Every wheel of a 20 t rail cart has a bearing on each side. This part holds one bearing in a corner of the chassis, with one seat above it and one beside it.

- Datum: the bearing's centre.
- Bearing: 160 mm outside, 40 mm wide. In half of the places it must float 2.5 mm each way; in the others two 2.5 mm rings locate it.
- Each seat has a groove 62 mm wide and 8 mm deep, its floor 116 mm from the axis. Shims of 0 to 4 mm, 2 nominal, lie in it.
- One M20 bolt per seat, 140 mm along it from the axis, must follow the shims' adjustment.
- Wheel side: a seal of 140 × 12 mm; the wheel's rim is 60 mm away.
- Other side: a cover with a 160 mm spigot and four M10 screws on 184 mm.
- Load: up to 64 kN, with shocks at rail joints. Regreasable.
- One design for all corners, 480 a year.

Shocks rule out grey iron, and 480 a year repay a pattern, so this is a sand casting in ductile iron. It is a ring on two legs at right angles. The legs are alike and the casting is symmetrical about its middle plane, from which it drafts both ways. It therefore fits every corner by turning.

The ring is 216 mm across and 90 mm wide, which leaves 15 mm to the wheel. The bore of 160.05 mm lets the outer ring slide. Its shoulder lies 22.5 mm from the centre, so a 40 mm bearing has its 2.5 mm of float or room for the rings.

Each leg carries a tongue 60 mm wide and 9 mm high, its face 114 mm from the axis for the nominal shim. The 25 mm bolt holes leave room for adjustment in both directions.

Bore and seat faces are milled in one set-up, which keeps the two faces square to each other and parallel to the bore's axis. Three 9 mm holes hold the casting on the machine table for it. A grease nipple enters through the ring.

The model, in CadQuery:

```python
"""Corner housing. z points away from the wheel; the legs bear on the seats at -x and -y, either way round."""

import cadquery as cq

SEAL_LAND_D = 110
WHEEL_BEARING = (90, 160, 40)  # 22218
HOUSING_BORE_D = WHEEL_BEARING[1] + 0.05  # G7, so that the outer ring can float
FLOAT = 2.5
WHEEL_SEAL = (SEAL_LAND_D, 140, 12)
HOUSING_R, HOUSING_W, HOUSING_FACE = 108, 90, 114
LEG_W, LEG_T, LEG_REACH, LEG_BOLT, LEG_HOLE = 70, 39, 168, 140, 25  # the hole leaves room for the shims
TONGUE_W, TONGUE_H, SPOT_FROM = 60, 9, 108  # the tongue lies in the seat's groove
HOLD_D, HOUSING_HOLD = 9, [(-86, -86), (-86, 96), (96, -86)]  # holes for the machine table
COVER_PCD = 184
COVER_THREAD = 22
STOCK = 3
DRAFT = 1.5
CAST_R = 3
EDGE = 1.0

HOUSING_SHOULDER = -WHEEL_BEARING[2] / 2 - FLOAT
SEAL_R, BORE_R = WHEEL_SEAL[1] / 2, HOUSING_BORE_D / 2
HOUSING_BORE = [  # (radius, z), the outer corners chamfered
    (0, -HOUSING_W / 2),
    (SEAL_R + EDGE, -HOUSING_W / 2),
    (SEAL_R, -HOUSING_W / 2 + EDGE),
    (SEAL_R, HOUSING_SHOULDER - EDGE),
    (SEAL_R + EDGE, HOUSING_SHOULDER),
    (BORE_R, HOUSING_SHOULDER),
    (BORE_R, HOUSING_W / 2 - EDGE),
    (BORE_R + EDGE, HOUSING_W / 2),
    (0, HOUSING_W / 2),
]


def housing_casting():
    """A ring on two legs at right angles, drafted both ways from its middle."""
    back, front = -HOUSING_FACE - STOCK, LEG_T - HOUSING_FACE + STOCK
    legs = (
        cq.Workplane("XY")
        .moveTo(back, back + 20)
        .lineTo(back + 20, back)
        .lineTo(LEG_REACH, back)
        .lineTo(LEG_REACH, front - 8)
        .tangentArcPoint((LEG_REACH - 8, front), relative=False)
        .lineTo(front, front)
        .lineTo(front, LEG_REACH - 8)
        .tangentArcPoint((front - 8, LEG_REACH), relative=False)
        .lineTo(back, LEG_REACH)
        .close()
        .extrude(LEG_W / 2, taper=DRAFT)
    )
    ring = cq.Workplane("XY").circle(HOUSING_R).extrude(HOUSING_W / 2, taper=DRAFT)
    # the edges where the ring meets the top and the inner walls of the legs
    joint = cq.selectors.BoxSelector((-80, -80, 1), (90, 90, LEG_W / 2 + 1))
    return legs.union(ring).edges(joint).fillet(CAST_R).mirror("XY", union=True)


face, spot = -HOUSING_FACE, LEG_T - HOUSING_FACE

# seat face and tongue
seat = (
    cq.Workplane("XZ")
    .polyline([
        (face - 10, -HOUSING_W),
        (face + TONGUE_H, -HOUSING_W),
        (face + TONGUE_H, -TONGUE_W / 2),
        (face, -TONGUE_W / 2),
        (face, TONGUE_W / 2),
        (face + TONGUE_H, TONGUE_W / 2),
        (face + TONGUE_H, HOUSING_W),
        (face - 10, HOUSING_W),
    ])
    .close()
    .extrude(LEG_REACH + 1, both=True)
)
spot_face = (
    cq.Workplane("XY")
    .moveTo(spot + 15, SPOT_FROM)
    .lineTo(spot + 15, LEG_REACH + 1)
    .lineTo(spot, LEG_REACH + 1)
    .lineTo(spot, SPOT_FROM + 10)
    .tangentArcPoint((spot + 10, SPOT_FROM), relative=False)
    .close()
    .extrude(LEG_W, both=True)
)
leg_hole = cq.Workplane("YZ", origin=(spot, LEG_BOLT, 0)).circle(LEG_HOLE / 2).extrude(-LEG_T)

housing = housing_casting()
for tool in (seat, spot_face, leg_hole):
    housing = housing.cut(tool).cut(tool.rotate((0, 0, 0), (1, 1, 0), 180))

housing = housing.cut(
    cq.Workplane("XZ").polyline(HOUSING_BORE).close().revolve(360, (0, 0, 0), (0, 1, 0))
)
housing = housing.cut(
    cq.Workplane("XY").pushPoints(HOUSING_HOLD).circle(HOLD_D / 2).extrude(HOUSING_W, both=True)
)

# cover bolts
for d, depth in [(10, COVER_THREAD), (8.5, COVER_THREAD + 6)]:
    housing = housing.cut(
        cq.Workplane("XY", origin=(0, 0, HOUSING_W / 2))
        .polarArray(COVER_PCD / 2, 45, 360, 4)
        .circle(d / 2)
        .extrude(-depth)
    )

# grease nipple
for d, depth in [(8, 12), (7, HOUSING_R - WHEEL_BEARING[1] / 2 + 1)]:
    housing = housing.cut(
        cq.Workplane("YZ", origin=(HOUSING_R, 0, 0))
        .circle(d / 2)
        .extrude(-depth)
        .rotate((0, 0, 0), (0, 0, 1), 20)
    )

result = housing
```
